A tubular motor, 37 mm across, is pushed lengthwise into the bore of an aluminium base, and something must stop it from sliding back out under 255 N of thrust. The motor's axis lies 26 mm above the base's back.

Behind the motor's rear face the back has a pocket 54 mm wide, 11 mm long and 11.5 mm deep, with 4.5 mm corner radii; the face stands 0.5 mm inside the pocket. A 30 mm wide slot runs through the pocket's middle and must stay open until the motor is in. Two M4 threads, 8 mm deep, lie in the pocket's floor, 43 mm apart across the slot. Nothing may stand out of the back. The motor is changed in the field with hand tools. Plan for 150 a year.

The slot has to be open for fitting and bridged afterwards, so this is a small bar across it: 53 × 10 × 11.5 mm, milled from 6061-T6 plate. It has 0.5 mm of play all round in the pocket, but its 4.5 mm holes let it shift only 0.25 mm each way on the M4 screws; within that, the fitter pushes it up against the motor before tightening.

The motor's underside lies 26 − 18.5 = 7.5 mm above the back, so a bar 11.5 mm high covers the lowest 4 mm of its rear face. Bending is slight: 255 × 43/4 = 2,740 N mm on a section of 192 mm³ gives 14 MPa.

Two M4 screws hold it by friction on the pocket's floor. With a coefficient of 0.15 they need 850 N each, which is easy for M4. Their heads are sunk 5.5 mm, and 6 mm of bar remains under them.

CAD program (FreeCAD, mm):

```python
"""Small stator keeper."""

import FreeCAD as App
import Part
from FreeCAD import Vector

CLEARANCE = {4: 4.5, 5: 5.5, 6: 6.6, 8: 9, 10: 11}  # ISO 273 medium
COUNTERBORE = {4: 8, 5: 10, 6: 11, 10: 18}  # DIN 974
CLAMP_POCKET_DEPTH = 11.5
SMALL = {
    "keeper": (53, 10, 4), "clamp_screw": (4, 12, 21.5),  # width, length, corner radius; screw: size, length, x
}
SIDES = (-1, 1)


def sunk_screws(points, size, thickness, sunk):
    """Clearance holes with counterbores for cap screws."""
    holes = []
    for point in points:
        holes.append(Part.makeCylinder(COUNTERBORE[size] / 2, sunk, point))
        holes.append(Part.makeCylinder(CLEARANCE[size] / 2, thickness, point))
    return holes


width, length, radius = SMALL["keeper"]
screw, _, x = SMALL["clamp_screw"]

keeper = Part.makeBox(width, length, CLAMP_POCKET_DEPTH, Vector(-width / 2, -length / 2, 0))
corners = [e for e in keeper.Edges if e.BoundBox.ZLength > CLAMP_POCKET_DEPTH / 2]
keeper = keeper.makeFillet(radius, corners)
keeper = keeper.cut(sunk_screws([Vector(side * x, 0, 0) for side in SIDES], screw, CLAMP_POCKET_DEPTH, screw + 1.5))

result = keeper.removeSplitter()
Part.show(result)
```
